Between the vertical axis's motor and its ball screw sits a 25 mm coupling, and I need the housing round it. Measure down from the motor's flange. The motor plate is 12 mm thick, with a 34 H7 bore on the screw's axis and M4 screws coming through on 37 x 30 mm. The coupling runs from 8 to 42 mm, with set screws at 16 and 34 that a key must reach from the front; fingers must stay out. Below it on the screw come two M10 lock nuts, from 46 to 56 mm, which a socket tightens from above, and a spacer, 14.5 mm in diameter and 10 mm long, down to the bearings.

Below hangs a bearing block with its top at 62.8 mm and M4 screws on 30 x 24 mm. Its 26 H7 seat holds two bearings whose outer rings start at 66 mm. You centre that seat on the motor and press on those rings only. Up to 1,700 N passes either way. Sliding parts leave 47 mm of width and 20 mm in front of the axis. 120 a year.

One piece of 6061 does the centring, with a spigot at each end: 33.97 mm diameter, 7 mm long into the motor plate, and 25.97 mm into the bearing seat. The lower nose is bored to 21 mm, so it touches only the outer rings. The body ends at 62 mm, 0.8 mm short of the block, so the screws always pull the bearings tight.

The body is 45 x 38 mm, which leaves 1 mm to the sliding parts at each side and in front. A 29 mm bore clears the coupling by 2 mm all round and leaves at least 4.5 mm of wall round it in the body, and 2.5 mm in the upper spigot. The smallest section under thrust is the lower nose: 1,700 N on roughly 180 mm² is about 9 MPa, so strength isn't the issue. Two round 6 mm holes in the front, at 16 and 34 mm, admit a key to the set screws but keep fingertips off the coupling: it turns 6.5 mm behind the front face, and ISO 13857 asks for 5 mm behind round holes this wide. A single 8 mm slot would admit the key too, but needs 20 mm behind it, 13.5 mm more than there is. It is milled from a sawn block in three set-ups.

CAD program (CadQuery, mm):

```python
"""Z bell housing. Z = 0 is the motor's flange and Z runs down, so the part is drawn upside down; its front is +Y."""

import cadquery as cq

EDGE_BREAK = 0.3
TAP, PITCH, CORE = 4, 0.7, 3.3  # M4
TAP_DEPTH = 13
FIXED_D = 26  # the ball screw's fixed bearings
BELL_END, BELL_SPIGOT, BELL_BORE, BELL_FLOOR, BELL_KEY_HOLE = 62, 7, 29, 58, 6
SET_SCREWS = (16, 34)  # the coupling's, from the motor's flange
BEARINGS_AT = 66
SPIGOT_PLAY = 0.03
FLOAT_SPIGOT = (34, 8)
TOP_PLATE_T = 12
Z_BELL, Z_BELL_PITCH, Z_FIXED_PITCH = (45, 38), (37, 30), (30, 24)

SPIGOT_D = FLOAT_SPIGOT[0] - SPIGOT_PLAY
start = TOP_PLATE_T
mouth = start - BELL_SPIGOT
nose = FIXED_D - SPIGOT_PLAY


def level(z):
    return cq.Workplane("XY", origin=(0, 0, z))


bell = (
    level(start)
    .rect(*Z_BELL)
    .extrude(BELL_END - start)
    .edges("|Z")
    .fillet(1)
    .union(level(mouth).circle(SPIGOT_D / 2).extrude(BELL_SPIGOT))
    .union(level(BELL_END).circle(nose / 2).extrude(BEARINGS_AT - BELL_END))
    .faces("<Z or >Z")
    .edges()
    .chamfer(EDGE_BREAK)
)

# coupling and spacer
bell = (
    bell.copyWorkplane(level(mouth))
    .circle(BELL_BORE / 2)
    .cutBlind(BELL_FLOOR - mouth)
    .copyWorkplane(level(BEARINGS_AT))
    .circle((FIXED_D - 5) / 2)
    .cutBlind(BELL_FLOOR - BEARINGS_AT)
)

# plate screws and housing screws
for z, pitch, way in ((start, Z_BELL_PITCH, 1), (BELL_END, Z_FIXED_PITCH, -1)):
    for d, depth in ((TAP, TAP_DEPTH), (CORE, TAP_DEPTH + 2 * PITCH)):
        bell = (
            bell.copyWorkplane(level(z))
            .rarray(*pitch, 2, 2)
            .circle(d / 2)
            .cutBlind(way * depth)
        )

# key holes: let a key, but no finger, reach both set screws
front = Z_BELL[1] / 2
bell = (
    bell.copyWorkplane(cq.Workplane("XZ"))
    .pushPoints([(0, z) for z in SET_SCREWS])
    .circle(BELL_KEY_HOLE / 2)
    .cutBlind(-front)
)

result = bell
```
